Under each toe of a shuffling toy, a roller must turn freely forward and lock when the foot is pushed back, within 5 mm of travel, as each step is only 16 mm. It runs dry on a 2 mm steel pin between bosses 13.5 mm apart. A soft tyre of 14 mm outside diameter, 8.5 mm wide with a 6.8 mm bore, is pushed on from one end. At the other end, a nylon pawl 3 mm wide drops under its own weight. Its tip reaches to 4.6 mm from the roller's axis, about 13° ahead of the top, and its pivot is 8 mm behind and 10.5 mm above the axis. With the toy's body held back, the drive slips when the tyre pushes on the floor with about 15 N at mid-stroke. With two in a toy, 200,000 are made a year.

Twelve teeth step by 30°, which is 14π/12 = 3.7 mm at the tyre, inside the 5 mm allowed. More teeth would lock sooner, but with the same slopes they would be shallower for a pawl that has only its weight to seat it.

The ratchet is 11.4 mm across its tips and 9 mm at its roots. The locking faces are nearly radial, and long slopes behind them lift the pawl when the roller turns forward. At slip, 15 N on the tyre's 7 mm radius is about 21 N on a tooth 2.8 mm wide, a light load.

Acetal slides dry on steel, so the roller needs no bushing. Injection moulding makes ratchet, seat and bearing in one piece. The bore is 2.15 mm in the middle and opens slightly toward both ends, where the mould's pins draw out.

The tyre's seat is 7 mm, so the 6.8 mm bore is stretched on. It is 8.8 mm long, with a chamfered end to start the tyre and a shoulder of 8.6 mm to stop it. Whether the tyre's grip holds at slip is to be tested.

The model, in CadQuery:

```python
"""Ratchet roller. Its axis is x, z is up and the toy walks toward -y; angles count from +y, so that the top is at 90."""

import math
import cadquery as cq

DRAFT, PIN_DRAFT = 0.7, 0.55
AXLE_D = 2
ROLLER_L = 13
TYRE_W = 8.5
RATCHET_D = 11.4
RATCHET_ROOT_D = 9
RATCHET_TEETH = 12
TYRE_SEAT_D = 7  # the tyre is stretched on
PAWL_W = 3
PAWL_BITE = 105


def tan(angle):
    return math.tan(math.radians(angle))


def polar(r, angle):
    return r * math.cos(math.radians(angle)), r * math.sin(math.radians(angle))


def turned(points):
    """A round part about the x axis, from its (x, radius) profile."""
    return cq.Workplane("XY").polyline(points).close().revolve(360, (0, 0, 0), (1, 0, 0))


def ratchet_outline():
    step = 360 / RATCHET_TEETH
    return [p for k in range(RATCHET_TEETH) for p in (polar(RATCHET_D / 2, PAWL_BITE + k * step), polar(RATCHET_D / 2 - 0.1, PAWL_BITE + k * step + 4), polar(RATCHET_ROOT_D / 2, PAWL_BITE + (k + 1) * step - 1))]


def roller_bore():
    """A long bore, which a pin from each half of the mould forms; it is narrowest in the middle."""
    end = ROLLER_L / 2 + 1
    r = (AXLE_D + 0.15) / 2
    r_end = r + end * tan(PIN_DRAFT)
    return turned([(-end, 0), (-end, r_end), (0, r), (end, r_end), (end, 0)])


def make_ratchet_roller():
    shoulder, teeth = TYRE_W - ROLLER_L / 2 + 0.3, ROLLER_L / 2 - PAWL_W + 0.2
    seat_r, root_r = TYRE_SEAT_D / 2, (RATCHET_ROOT_D - 0.4) / 2
    body = turned([
        (-ROLLER_L / 2, 0),
        (-ROLLER_L / 2, seat_r),
        (shoulder, seat_r + (shoulder + ROLLER_L / 2) * tan(PIN_DRAFT)),
        (shoulder, root_r),
        (teeth, root_r + (teeth - shoulder) * tan(DRAFT)),
        (teeth, 0),
    ]).edges("<X").chamfer(0.4)
    ratchet = (
        cq.Workplane("YZ", origin=(teeth, 0, 0))
        .polyline(ratchet_outline())
        .close()
        .extrude(ROLLER_L / 2 - teeth)
    )
    return body.union(ratchet).cut(roller_bore())


result = make_ratchet_roller()
```
